Six rods carry a small plate that stays level while it flies from belt to box at up to 100 m/s². Each gram on it costs speed. It holds a bearing in which the gripper turns. 300 a year, hosed daily, above food.

Datum: tool axis, and the plane of the ball centres.
- Three pairs of ball pins, 120° apart. Each pair's line is 50 mm from the axis. Their collars, 12 mm in diameter, sit 42 mm either side of the middle, facing outward, on M8 studs 10 mm long.
- The bearing is 65 × 85 × 10 mm, its top face at +3 mm. It goes in from below, and a ring on three M4 × 8 screws, on a 96 mm circle, clamps it.
- The gripper's air hoses need six small fixing holes.

Payload is 15 kg. A rod may pull or push with 1,460 N.

Weight and wash water both point to titanium: it weighs little more than half as much as stainless steel and needs no coating. Grade 2 is enough. The blank is laser cut, then milled, since the bearing seat and six ball seats need true faces.

The plate is 12.8 mm thick, from +6 to -6.8 mm. The top is set by the 12 mm collars, which need 6 mm on each side of the ball plane. The underside stops 0.2 mm short of the bearing, so that the clamp ring presses on the bearing first.

The seat is 85 mm in diameter, under a shoulder with an 81 mm hole that holds only the bearing's outer ring.

Round this I leave as little as I can: 6 mm of wall at the sides, ears out to 56 mm where the balls screw in, and hollow waists of 34 mm radius between them. The M4 threads sit in those waists, with about 3.8 mm of metal outside them. Six 4 mm holes take the hose holders.

The collars set the waists' radius. At 36 mm radius they would leave only 11 mm of flat face for each 12 mm collar, whose inner edge would then ride about 0.015 mm up the curve. A radius of 34 mm gives 12.1 mm of flat, and still leaves 3.8 mm of metal outside the M4 threads.

The part in CadQuery (millimetres):

```python
"""Tool plate."""

import math
import cadquery as cq


def sin(angle):
    return math.sin(math.radians(angle))


def cos(angle):
    return math.cos(math.radians(angle))


def tan(angle):
    return math.tan(math.radians(angle))


def turn(point, angle):
    return point[0] * cos(angle) - point[1] * sin(angle), point[0] * sin(angle) + point[1] * cos(angle)


def bolt_circle(diameter, count, start=0):
    return [turn((diameter / 2, 0), start + 360 * i / count) for i in range(count)]


LEG_ANGLES = (0, 120, 240)
PLATE_R = 50  # tool axis to ball line
PITCH = {4: 0.7, 5: 0.8, 6: 1, 8: 1.25, 12: 1.5, 16: 2}
TAP_DRILL = {4: 3.3, 5: 4.2, 6: 5, 8: 6.8, 12: 10.5, 16: 14}
RUN_OUT = 3  # pitches drilled past a blind thread
DRILL_POINT = 140
LEAD = 0.5  # lead-in chamfers
BAR = 12
BAR_HALF = 42
BALL_FILLET = 1
BALL_THREAD = 8
BALL_RELIEF = (6.4, 2 * BALL_FILLET)
BALL_TAP_L = 12
BALL_SINK = BALL_RELIEF[0] + 2 * BALL_FILLET
PLATE_TOP = BAR / 2  # from the ball plane
PLATE_SIDE, EAR_FROM, EAR_OUT, PLATE_WAIST, PLATE_FILLET = 48.5, 24, 56, 34, 6  # a larger waist radius would run under the ball pins' collars
PLATE_HOLE, PLATE_HOLE_AT = 4, (36, -40)  # hose holders
BEARING = (65, 85, 10)
BEARING_SINK = 3
BEARING_TOP = PLATE_TOP - BEARING_SINK
BEARING_UNDER = BEARING_TOP - BEARING[2]
RING_LAP, RING_NIP = 2, 0.2  # shoulders on the bearing's rings; the narrowest outer ring still stands proud, so that the plate ring clamps it
PLATE_BOTTOM = BEARING_UNDER + RING_NIP
RING_SCREW = 4
RING_TAP_L = 7
RING_SCREWS = bolt_circle(96, 3, 90)


def prism(corners, bottom, top):
    """An upright polygon; a corner (x, y, radius) is rounded."""
    body = (
        cq.Workplane("XY", origin=(0, 0, bottom))
        .polyline([corner[:2] for corner in corners])
        .close()
        .extrude(top - bottom)
    )
    for x, y, *radius in corners:
        if radius:
            corner = cq.selectors.NearestToPointSelector((x, y, (bottom + top) / 2))
            body = body.edges("|Z").edges(corner).fillet(radius[0])
    return body


def turned(points):
    """(radius, z) points, revolved about z."""
    return cq.Workplane("XZ").polyline(points).close().revolve(360, (0, 0, 0), (0, 1, 0))


def drill_tip(diameter):
    return diameter / 2 / tan(DRILL_POINT / 2)


def drill_depth(thread, depth):
    return depth + RUN_OUT * PITCH[thread]


def tapped(thread, depth):
    """The cutter for a blind thread, down along -z, with the drill's point."""
    drill = TAP_DRILL[thread]
    bottom = drill_depth(thread, depth)
    return turned([(0, 0), (thread / 2, 0), (thread / 2, -depth), (drill / 2, -depth),
                   (drill / 2, -bottom), (0, -bottom - drill_tip(drill))])


def plan(corners):
    """One leg's corners, repeated for all three."""
    return [(*turn(corner, angle), *corner[2:]) for angle in LEG_ANGLES for corner in corners]


def ball_thread():
    """Countersunk for the rounded relief of the pin."""
    sink = turned([(0, 0), (BALL_SINK / 2, 0), (0, -BALL_SINK / 2)])
    return tapped(BALL_THREAD, BALL_TAP_L).union(sink)


PLATE_BALLS = [
    cq.Location((0, 0, 0), (0, 0, angle)) * cq.Location((side * BAR_HALF, -PLATE_R, 0), (0, side * 90, 0))
    for angle in LEG_ANGLES
    for side in (1, -1)
]
PLATE_HOLES = plan([(side * PLATE_HOLE_AT[0], PLATE_HOLE_AT[1]) for side in (1, -1)])
PLATE_SEAT, PLATE_BORE = BEARING[1], BEARING[1] - 2 * RING_LAP  # H7 seat


def plate_corners():
    half = [(EAR_FROM - EAR_OUT + PLATE_SIDE, -PLATE_SIDE, PLATE_FILLET), (EAR_FROM, -EAR_OUT, 2), (BAR_HALF, -EAR_OUT)]
    return plan([(-x, y, *r) for x, y, *r in half[::-1]] + half + [(BAR_HALF, -BAR_HALF * tan(30), PLATE_WAIST)])


bore = PLATE_SEAT / 2
part = prism(plate_corners(), PLATE_BOTTOM, PLATE_TOP)
part = part.cut(
    turned([(0, PLATE_BOTTOM), (bore + LEAD, PLATE_BOTTOM), (bore, PLATE_BOTTOM + LEAD), (bore, BEARING_TOP), (PLATE_BORE / 2, BEARING_TOP),
            (PLATE_BORE / 2, PLATE_TOP), (0, PLATE_TOP)])
)
part = part.cut(
    cq.Workplane("XY", origin=(0, 0, PLATE_BOTTOM))
    .pushPoints(PLATE_HOLES)
    .circle(PLATE_HOLE / 2)
    .extrude(PLATE_TOP - PLATE_BOTTOM)
)

ball_cutter = ball_thread().val()
for place in PLATE_BALLS:
    part = part.cut(cq.Workplane(obj=ball_cutter.moved(place)))

ring_cutter = tapped(RING_SCREW, RING_TAP_L).val()
for x, y in RING_SCREWS:
    part = part.cut(cq.Workplane(obj=ring_cutter.moved(cq.Location((x, y, PLATE_BOTTOM), (180, 0, 0)))))

result = part
```
